Top fitting for the tube of a drop-out fuse holder. It closes the circuit to a fixed contact, and a lineman pulls the holder open by it. Positions are mm from the centre of the tube's upper shoulder, inward to the pole and up, with the holder closed and leaning out 4°.
- Tube: 24.9 mm end, 30.5 mm long, with a 23.1 mm groove at 7.5 for two 3 mm cross rivets.
- Link seat: a 22 mm neck with a 24 × 2 mm flange, put in from below and silver-brazed before the tube is glued in.
- Contact: two sprung upright jaws, 10 mm apart, heights 32 to 51. From 42.5 inward they narrow at 20° to a 6 mm waist at 37, then flare at 35° a side to 40 mm apart at 12.7. They carry 100 A and latch the holder; after a fault it sinks down out of them.
- Stop post: 8 mm, ending 53.5 inward at height 35.
- Hookstick: 25 mm opening, 150 N outward and 30° down.
- Outdoors; 20,000 a year.

The jaws grip from the sides, so the contact is a nose whose head fits between them. The head is 10 mm wide and narrows at 20° to 6 mm behind, matching the waist that latches it. Its tip is 7 mm wide to enter easily and ends on the stop post.

The flanks are flat for 10.5 mm of height, then taper to a 3 mm crest. As the nose sinks, the jaws squeeze on this taper and push it out. The flanks are ground and silvered. The thinnest section, about 54 mm², carries 100 / 54 = 1.9 A/mm².

The pull ring passes a 26 mm circle. Its section is 8 × 3 mm with rounded edges; taken as a ring of 15 mm radius, it sees 150 × 15 / π / 10.8 = 66 MPa.

The 25 mm socket ends at a 4 mm collar with a 22.1 mm hole, which holds the neck's flange from above. Bosses at the sides carry the rivets.

Nose, ring and socket in one piece call for investment casting. Brass conducts and doesn't rust.

CAD program (build123d, mm):

```python
"""Upper ferrule.

The origin is the centre of the tube's upper shoulder. z runs up the tube, which leans out 4°, and x points away from the pole.
The nose is drawn upright, from an origin 163.5 inward and 31.9 up, and then moved into place.
"""

from math import radians, tan
from build123d import *

CORNER_R = 2
BOND = 0.1  # brazing gap round the neck, on the diameter
STOCK, GRIND, CAST_R = 0.6, 0.45, 0.6  # castings: allowance on bored and on ground faces, radius of inside corners
FOOT_Z = 65
LOWER_Z = FOOT_Z + 24
UPPER_Z = FOOT_Z + 326
JAW_ROOT_H = 30
JAW_Y, WAIST_X, WAIST_Y, WAIST_ANGLE = 5, 121, 3, 20
POST_END = 110
PIVOT = Vector(84, -6)
LEAN = 4
MOUTH = Vector(60, 19)
RING_T, RING_W = 3, 8
SPIGOT_D = 25
FERRULE_D = 30
UPPER_FERRULE_Z, UPPER_FERRULE_L = 262, 37
SOCKET_L = 33
NECK_D = 22
RIVET_HOLE = 3.1
CROSS_X = 13.3
CROSS_Z = 7.5
CROSS_BOSS_D = 7
CROSS_L = 22
RING_CORNERS, RING_RADII = [(13, -2.5), (47.5, -2.5), (47.5, 23), (13, 42)], [16.5, 16.5, 15, 9]
NOSE_Z, NOSE_ROOT_Z, NOSE_TIP_W, NOSE_LEAD = (-4.5, 16), (-12.5, 4), 7, 4  # its head lies between the jaws
FLANK_TOP, CREST_W, NOSE_PLAY = 6, 3, 0.5


def upright(point, y=0):
    """A point of a side view, in space."""
    return Vector(point.X, y, point.Y)


def both_sides(points):
    """Half an outline, completed about the sketch's x axis."""
    return [*[(x, -y) for x, y in points], *reversed(points)]


STANDING = (Align.CENTER, Align.CENTER, Align.MIN)
TO_NEAR = Rot(90, 0, 0)
LOWER = Pos(0, 0, LOWER_Z)
UPPER = Pos(0, 0, UPPER_Z)
CARRIER = LOWER * Pos(upright(PIVOT)) * Rot(0, LEAN, 0)
TUBE = CARRIER * Pos(upright(MOUTH))
HEAD = TUBE * Pos(0, 0, UPPER_FERRULE_Z)
WAIST = Vector(WAIST_X + (JAW_Y - WAIST_Y) / tan(radians(WAIST_ANGLE)), WAIST_Y)
cast = False

tip, axis, flank = POST_END, HEAD.position.X, JAW_Y + GRIND * cast
run_on = (flank - JAW_Y) / tan(radians(WAIST_ANGLE))
with BuildPart() as nose:  # drawn where it lies in the jaws
    with BuildSketch():
        Polygon(both_sides([(tip, NOSE_TIP_W / 2), (tip + NOSE_LEAD + run_on, flank), (WAIST_X - NOSE_PLAY - run_on, flank),
                            (WAIST.X - NOSE_PLAY, WAIST_Y), (axis, WAIST_Y)]))
    extrude(amount=JAW_ROOT_H, both=True)
    with BuildSketch(Plane.XZ) as side:
        Polygon((tip, NOSE_Z[0]), (WAIST.X - 2, NOSE_Z[0]), (axis - FERRULE_D / 2 + 2, NOSE_ROOT_Z[0]), (axis - FERRULE_D / 2 + 4, NOSE_ROOT_Z[1]),
                (WAIST.X - 1, NOSE_ROOT_Z[1]), (WAIST.X - 3, NOSE_Z[1]), (tip, NOSE_Z[1]))
        fillet(side.vertices().filter_by(lambda v: v.X < WAIST.X and v.Y > 0), CORNER_R)
    extrude(amount=flank, both=True, mode=Mode.INTERSECT)
    with BuildSketch(Plane.YZ):  # the crest finds the jaws' flares; as the nose sinks, the jaws squeeze its taper out
        Polygon((JAW_Y, FLANK_TOP), (2 * JAW_Y - CREST_W / 2, 2 * FLANK_TOP - NOSE_Z[1]), (2 * JAW_Y, NOSE_Z[1]), (CREST_W / 2, NOSE_Z[1]))
        mirror(about=Plane.YZ)
    extrude(amount=axis, mode=Mode.SUBTRACT)
with BuildPart() as ferrule:
    Cylinder(FERRULE_D / 2, UPPER_FERRULE_L, align=STANDING)
    chamfer(ferrule.edges().filter_by(GeomType.CIRCLE), 0.8)
    add(HEAD.inverse() * UPPER * nose.part)
    fillet(ferrule.edges(Select.NEW), CAST_R)
    with BuildPart() as pull_ring:
        with BuildSketch(Plane.XZ):
            with BuildLine():
                FilletPolyline(RING_CORNERS, radius=RING_RADII, close=True)
            offset(make_face(), amount=-RING_T, mode=Mode.SUBTRACT)
        extrude(amount=RING_W / 2, both=True)
        fillet(pull_ring.edges().filter_by(Plane.XZ), 1.2)
    with Locations(Pos(0, 0, CROSS_Z) * TO_NEAR), GridLocations(2 * CROSS_X, 0, 2, 1):
        Cylinder(CROSS_BOSS_D / 2, CROSS_L)
        if not cast:
            Hole(RIVET_HOLE / 2)
    Hole(SPIGOT_D / 2 - STOCK * cast, SOCKET_L - STOCK * cast)
    Hole((NECK_D + BOND) / 2 - STOCK * cast)

result = ferrule.part
```
